Inside a small mobile robot, a navigation computer (0.85 kg, 30 W), a control board and an inertial sensor need a common carrier that is loaded on the bench and slid in from the front. It rests on two steel angles whose level flanges are 265 mm apart at their inner edges; upright posts stand 305 mm apart. From the carrier's centre, the angles have M4 threads at 141 mm to each side and 60 mm ahead and behind. The computer's four M4 threads form a 90 mm square centred 75 mm to the left. The board's M3 points, 100 x 90 mm, centre 75 mm right and 16 mm ahead; the sensor's two, 36 mm apart, 5 mm right and 55 mm behind. Wires run 18 mm below the angles' top. 200 a year.

About 1 kg of electronics spans 282 mm between screws, and the sensor among it should not ride on a springy sheet. Flat aluminium 2 mm thick would sag 0.7 mm under 10 N. Folding the front and rear edges down makes the section over thirty times as stiff for under 40 g.

The folds give 15 mm overall, so they end 13 mm below the angles' top and clear the wires. They are 256 mm long and pass between the angles with 4.5 mm at each end, while the 296 mm plate rests on both flanges and clears the posts.

5052 folds well, and the computer, screwed flat to it, can spread some of its 30 W into the sheet. Steel would weigh three times as much. Laser cutting places every hole in one set-up: clearance holes for M4, and 4.2 mm holes for pressed-in M3 standoffs and nuts, so that board and sensor are fitted from above. The sheet is left bare.

The model, in CadQuery:

```python
"""Shelf. The solid's origin is the carrier's centre, level with the angles' top; the places listed below count y from the robot's drive axle, 240 mm behind that centre."""

from math import radians, sqrt, tan
import cadquery as cq

SIDES = (1, -1)  # right, left, or ahead, behind; y points ahead
CLEAR = {2.5: 2.9, 3: 3.4, 4: 4.5, 5: 5.5, 6: 6.6, 8: 9}
CLINCH_HOLE = {3: 4.2, 4: 5.4, 6: 8.7}


def both(*points):
    """All the points on the right, then their twins on the left."""
    return [(side * p[0], *p[1:]) for side in SIDES for p in points]


def grid(centre, across, along):
    """Four points, across by along, round a centre."""
    return [(centre[0] + i * across / 2, centre[1] + j * along / 2) for i in SIDES for j in SIDES]


def around(centre, points):
    """Points given about a centre, in the frame of that centre."""
    return [(centre[0] + x, centre[1] + y) for x, y in points]


LEDGE = 20
CONTROL_AT = (75, 256)
CONTROL_HOLES = grid((0, 0), 100, 90)
SHELF, SHELF_T, SHELF_Y, SHELF_LIP, SHELF_HOLES = (296, 150), 2, 240, 15, (282, 120)
SHELF_SCREWS = grid((0, SHELF_Y), *SHELF_HOLES)
COMPUTER_AT = (-75, 240)
COMPUTER_HOLES = grid((0, 0), 90, 90)
IMU_AT = (5, 185)
IMU_HOLES = both((18, 0))


def setback(angle, t):
    """From the outside corner of a fold to where its radius begins."""
    return 2 * t * tan(radians(abs(angle) / 2))


wide, deep = SHELF[0] - 2 * LEDGE, SHELF[1] - 2 * setback(90, SHELF_T)
root, edge = deep / 2, SHELF[1] / 2
inner, outer = SHELF_T, 2 * SHELF_T  # radii of the fold
foot = SHELF_T - SHELF_LIP

# a fold and its lip, in section
lip = (
    cq.Workplane("YZ")
    .moveTo(root, 0)
    .lineTo(root, SHELF_T)
    .threePointArc((root + outer / sqrt(2), -inner + outer / sqrt(2)), (edge, -inner))
    .lineTo(edge, foot)
    .lineTo(edge - SHELF_T, foot)
    .lineTo(edge - SHELF_T, -inner)
    .threePointArc((root + inner / sqrt(2), -inner + inner / sqrt(2)), (root, 0))
    .close()
    .extrude(wide / 2, both=True)
)

shelf = (
    cq.Workplane("XY")
    .box(SHELF[0], deep, SHELF_T, centered=(True, True, False))
    .edges("|Z")
    .fillet(4)
    .union(lip)
    .union(lip.mirror("XZ"))
)
for points, d in ((SHELF_SCREWS + around(COMPUTER_AT, COMPUTER_HOLES), CLEAR[4]), (around(CONTROL_AT, CONTROL_HOLES) + around(IMU_AT, IMU_HOLES), CLINCH_HOLE[3])):
    shelf = (
        shelf.faces(">Z")
        .workplane(origin=(0, 0, SHELF_T))
        .pushPoints(around((0, -SHELF_Y), points))
        .hole(d)
    )

result = shelf
```
